Design the grip by which an operator tightens a collet, up to 3 N m, mostly by hand but now and then with a little help.

It is fixed on the rear of a steel tube. Zero is the rear face of the thrust washer it pushes against, which is 34.6 mm inside and 46 outside. The tube's seat is knurled, 35.03 mm across, and runs from 0.5 to 12.5 mm behind zero. Its last 2 mm is a collar 37 mm across, which presses forward on your part with 600 N. Bar stock may stick out through the tube, so keep the middle open. Hands are dusty, not oily. Please plan on 1,000 a year, one to a machine.

At 3 N m, a rim of 26 mm radius asks 115 N of grip. That is about what a hand gives on a knurl, so the wheel is 52 mm across and knurled. For the stubborn case, a 3 mm hole 22 mm from the axis takes the pin of a spanner whose heel bears on the rim. It is 6 mm deep, with 2.5 mm of metal outside it.

The wheel is 12.5 mm thick, so it covers the tube's whole seat. A recess 37.2 mm wide and 2 deep swallows the collar, so the 600 N passes from shoulder to washer and the tail ends flush. The 35 mm bore is a press fit on the knurl, which carries the torque.

The stresses are low, so free-cutting steel tube is turned, knurled and drilled. Satin chrome suits a part that is held all day, and the outer edges are broken 1.2 mm.

CAD program (CadQuery, mm):

```python
"""Handwheel. The thrust washer's rear face, zero in the brief, is at z = -146.5 here, and -z runs to the rear."""

import cadquery as cq

SPANNER_D = 3
HANDWHEEL_BORE = 35
DRAW_COLLAR_D, DRAW_COLLAR_T, HANDWHEEL_PIN_R = 37, 2, 22
HANDWHEEL_D = 52
HANDWHEEL_X = (-159, -146.5)

z0, z1 = HANDWHEEL_X
step = z0 + DRAW_COLLAR_T
r = HANDWHEEL_D / 2
bore_r = HANDWHEEL_BORE / 2
collar_r = (DRAW_COLLAR_D + 0.2) / 2
edge, lead, collar_lead = 1.2, 0.3, 0.2

# The outline (radius, z), revolved about z
wheel = (
    cq.Workplane("XZ")
    .polyline([
        # outer edges broken
        (r - edge, z0),
        (r, z0 + edge),
        (r, z1 - edge),
        (r - edge, z1),
        # bore, with a lead-in at each end
        (bore_r + lead, z1),
        (bore_r, z1 - lead),
        (bore_r, step + lead),
        (bore_r + lead, step),
        # recess for the draw collar
        (collar_r, step),
        (collar_r, z0 + collar_lead),
        (collar_r + collar_lead, z0),
    ])
    .close()
    .revolve(360, (0, 0, 0), (0, 1, 0))
)

# Spanner pin hole
pin_hole = (
    cq.Workplane("XY", origin=(0, HANDWHEEL_PIN_R, z0))
    .circle(SPANNER_D / 2)
    .extrude(2 * SPANNER_D)
)

result = wheel.cut(pin_hole)
```
